- A level shelf for the electronics in a drone's nose; 1,000 a year.
- Datum: centreline of its top, 32 mm ahead of a cross beam's axis along the beam's underside; y forward.
- Beam: 40 mm wide, underside falling 7.5° toward the tail. M4 threads at x ±28 and ±80 on its axis, and at x ±68, 5.5 mm either side of it.
- Stiffening ribs below, x ±68: M4 threads at y 19, 53, 114.
- Units on top with M3 threads: x ±30, y 88; x 53, 105, -56, -96, y 84. Antennas with M4 threads: x ±106, y 110.
- Board tray, M3 screws from above: x ±82, y 25 and 47. Camera bracket, M3 screws from below: x 0, y 118 and 132.
- Cover posts with M4 studs: above at x ±128, y 20 and 95; below at x ±54, y 25 and x ±42, y 118.
- 2 kg in all, centred at y 90, up to 4 g. Damp.

The equipment must be level but the beam isn't, so I bend one 4 mm plate by 7.5°: a tongue that lies flat under the beam, and a level shelf ahead of it. That saves a wedge or bracket. Laser-cutting suits the many holes at this volume, and 5052-H32 bends well.

The tongue is 192 mm wide, or 174 mm between the four holes on the beam's axis. It hangs under the beam, so a downward load bends it most at those screws, not at the beam's front edge. There, 2 kg at 4 g gives 78 N x 122 mm = 9.5 N m, or about 21 MPa even without the ribs. Stress doesn't set the thickness, then; threads and stiffness do. Posts, tray and camera bracket screw into the plate itself, and 4 mm gives an M4 thread nearly six turns, with no nuts to reach for inside the covers.

Units that bring their own threads get plain holes and are screwed from below. The shelf widens to 276 mm for the outer posts and narrows to 128 mm at its tip, where only the camera and the front posts need it.

The model, in FreeCAD:

```python
"""Nose deck."""

import FreeCAD as App
import Part
from FreeCAD import Vector
from math import cos, radians, sin, tan

SIDES = (1, -1)
X_AXIS, Z_AXIS = Vector(1, 0, 0), Vector(0, 0, 1)
CLEARANCE = {3: 3.4, 4: 4.5}
FRAME_Z, FRAME_SLOPE = 533, 11
HINGE_Y = 260
ARM_TILT = 7.5
FRAME = App.Placement(Vector(0, 0, FRAME_Z), App.Rotation(X_AXIS, FRAME_SLOPE))
CROSS_FRONT = FRAME * App.Placement(Vector(0, -HINGE_Y, 0), App.Rotation(X_AXIS, -FRAME_SLOPE - ARM_TILT))
CROSS_H = 52
DECK_T, DECK_BEND_R, DECK_REACH, DECK_SCREWS = 4, 5, 32, (-80, 80, -28, 28)
RIB_X = 68
RIB_BOLTS, RIB_SCREWS = (-5.5, 5.5), (19, 53, 114)  # across the beam; along the deck
NOSE_DECK = CROSS_FRONT * App.Placement(
    Vector(0, -DECK_REACH, -CROSS_H / 2),
    App.Rotation(X_AXIS, ARM_TILT) * App.Rotation(Z_AXIS, 180),
)
NOSE_WELLS = [(128, -385), (128, -310)]
NOSE_TRAY_POSTS = [(42, -408), (54, -315)]
CAMERA_WEB_Y = -430
CAMERA_SCREWS = (8, 22)
NOSE_DECK_PLAN = [(96, -48), (96, 6), (138, 10), (138, 102), (64, 140)]
MODULES = {"Flight controller": ((0, 88), (72, 42, 22)), "RTK module": ((79, 84), (64, 42, 20)), "Receiver": ((-76, 84), (52, 38, 15))}
WHIP_AT = (106, 110)
SIGNAL_BOARD, SIGNAL_BOARD_Y = (150, 44), 36


def both_sides(points):
    """A closed outline from its half on the side of positive first coordinates."""
    return [*points, *((-a, b) for a, b in reversed(points))]


def mirrored(points):
    return [(side * x, y) for x, y in points for side in SIDES]


def rib_bolts():
    return mirrored([(RIB_X, y) for y in RIB_BOLTS])


def tongue_holes():
    """Where a deck is screwed to its cross beam, from the middle of the beam's underside."""
    return [(x, 0) for x in DECK_SCREWS] + rib_bolts()


def pot_ears(size):
    return [(a * (size[0] / 2 + 7), b * size[1] / 4) for a in SIDES for b in SIDES]


def on_deck(deck, points):
    """Points of the aircraft's plan, in a deck's coordinates."""
    places = [deck.inverse().multVec(Vector(x, y, 0)) for x, y in points]
    return [(at.x, at.y) for at in places]


def module_screws(name):
    (x, y), (length, *_) = MODULES[name]
    return [(x + side * (length / 2 - 6), y) for side in SIDES]


def deck_holes():
    """The flat part's tapped holes and plain holes, each as (x, y, thread size)."""
    posts = on_deck(NOSE_DECK, mirrored(NOSE_WELLS + NOSE_TRAY_POSTS))
    small = [(x, y + SIGNAL_BOARD_Y) for x, y in pot_ears(SIGNAL_BOARD)]
    small += on_deck(NOSE_DECK, [(0, CAMERA_WEB_Y + y) for y in CAMERA_SCREWS])
    plain = [(x, y, 3) for name in MODULES for x, y in module_screws(name)]
    plain += [(x, y, 4) for x, y in mirrored([WHIP_AT, *((RIB_X, y) for y in RIB_SCREWS)])]
    return [(x, y, 4) for x, y in posts] + [(x, y, 3) for x, y in small], plain


def bore(x, y, d):
    """A cylinder that passes through the level plate."""
    return Part.makeCylinder(d / 2, DECK_T + 2, Vector(x, y, -DECK_T - 1))


def folded(front, rear, width):
    """A bent sheet: level behind the bend, tilted down in front of it."""
    tongue = App.Rotation(X_AXIS, ARM_TILT)
    x = -width / 2
    outer_r = DECK_BEND_R + DECK_T
    half = radians(ARM_TILT / 2)
    bend = outer_r * tan(half)  # from the corner of the upper faces to the start of the bend

    def middle(r):
        return Vector(x, bend - r * sin(half), -outer_r + r * cos(half))

    rear_top, rear_low = Vector(x, rear, 0), Vector(x, rear, -DECK_T)
    flat_top, flat_low = Vector(x, bend, 0), Vector(x, bend, -DECK_T)
    tilt_top = tongue.multVec(Vector(x, -bend, 0))
    tilt_low = tongue.multVec(Vector(x, -bend, -DECK_T))
    tip_top = tongue.multVec(Vector(x, front, 0))
    tip_low = tongue.multVec(Vector(x, front, -DECK_T))
    section = Part.Wire([
        Part.LineSegment(rear_top, flat_top).toShape(),
        Part.Arc(flat_top, middle(outer_r), tilt_top).toShape(),
        Part.LineSegment(tilt_top, tip_top).toShape(),
        Part.LineSegment(tip_top, tip_low).toShape(),
        Part.LineSegment(tip_low, tilt_low).toShape(),
        Part.Arc(tilt_low, middle(DECK_BEND_R), flat_low).toShape(),
        Part.LineSegment(flat_low, rear_low).toShape(),
        Part.LineSegment(rear_low, rear_top).toShape(),
    ])
    return Part.Face(section).extrude(Vector(width, 0, 0))


def make_deck():
    """A level plate whose tongue is bent to lie under the cross beam."""
    plan = NOSE_DECK_PLAN
    sheet = folded(plan[0][1], plan[-1][1] + 10, 320)

    corners = [Vector(x, y, -20) for x, y in both_sides([(plan[0][0], -60), *plan[1:]])]
    blank = Part.Face(Part.makePolygon(corners + corners[:1])).extrude(Vector(0, 0, 40))
    deck = sheet.common(blank)

    holes = [
        bore(x, y - DECK_REACH, CLEARANCE[4]).rotated(Vector(0, 0, 0), X_AXIS, ARM_TILT)
        for x, y in tongue_holes()
    ]
    threaded, plain = deck_holes()
    holes += [bore(x, y, CLEARANCE[size]) for x, y, size in plain]
    holes += [bore(x, y, size) for x, y, size in threaded]
    return deck.cut(holes).removeSplitter()


result = make_deck()
Part.show(result)
```
